A laboratory heater warms loose metal blocks on a hot plate at the bottom of an open well. Two identical pieces, joined, form the well's rectangular wall. Design one piece. Heights are from the plate's top face; all rectangles are centred on the well.

- Above: the roof's underside is at 40 mm, with a 154 x 193 mm opening. Under it is a 3 mm sponge seal, 155 x 194 mm inside and 167 x 206 mm outside.
- Below: a 3 mm sponge seal lies in a groove 3.2 mm wide and deep. Its centreline is 158.5 x 197.5 mm, with 6.4 mm round pockets at the corners.
- The wall squeezes each seal by 0.9 mm.
- Sharp-cornered blocks, lowered upright through the opening, must not catch.
- A 50 ml spill, up to 26 mm deep, stays in until wiped out.
- The plate runs at 120 °C, and may reach 170 °C in a fault.
- If the wall conducts, it needs an M4 earth terminal outside.
- 3,000 pieces a year.

Two seals have to close on this wall, so its top and bottom edges must be straight and unbroken. I make each piece an L of 1.52 mm DC01 sheet, laser cut with one bend. Two of them, turned end for end, close the rectangle with two upright TIG seams, which can be made watertight. Powder coat then keeps standing water off the mild steel.

The height is 40 + 3.2 - 2 x 2.1 = 39 mm, which leaves each 3 mm seal 2.1 mm thick.

The legs follow the groove's centreline, with 0.84 mm free on each side before coating. That takes up the plate's growth, and the corner pockets give the welds room. The inner faces then stand 1.5 mm behind the roof opening. The bend's inside radius is 1.52 mm, so an upright block's corner stays clear of it.

There are no holes. The earth terminal can be a stud welded to the outer face, which leaves nothing to leak.

The model, in OpenSCAD:

```openscad
// Well liner. Half of the well's wall, one end and one side; both edges are unbroken, for the seals.
// Here z = 0 is the bench under the heater, 47.48 mm below the plate's top face.

$fn = 96;

HEIGHT = 89;
SHEET = 1.52;  // 16 gauge
BEND_R = 1.52;
ROOF_Z = HEIGHT - SHEET;
WELL_W = 154;
WELL_L = 193;
SETBACK = 1.5;  // of the liner behind the opening: a block's sharp edge clears its bent corners
LINER_X = WELL_W / 2 + SETBACK;
LINER_Y = WELL_L / 2 + SETBACK;
PILLAR_L = 40;
PLATE_TOP = ROOF_Z - PILLAR_L;
SEAL_T = 3;
SQUEEZE = 0.9;
GROOVE = 3.2;
LINER_Z = PLATE_TOP - GROOVE + SEAL_T - SQUEEZE;
LINER_TOP = ROOF_Z - SEAL_T + SQUEEZE;

// Points of the bend's quarter circle, from angle a to angle b.
function bend(r, a, b) = let (n = $fn / 4) [
    for (i = [0:n]) let (t = a + (b - a) * i / n)
        [LINER_X - BEND_R + r * cos(t), LINER_Y - BEND_R + r * sin(t)]
];

// The section of the bent sheet: the end along x, the side along y.
module liner_section() {
    polygon(concat(
        [[-LINER_X - SHEET, LINER_Y], [-LINER_X - SHEET, LINER_Y + SHEET]],
        bend(BEND_R + SHEET, 90, 0),
        [[LINER_X + SHEET, -LINER_Y], [LINER_X, -LINER_Y]],
        bend(BEND_R, 0, 90)
    ));
}

translate([0, 0, LINER_Z])
    linear_extrude(height = LINER_TOP - LINER_Z)
        liner_section();
```
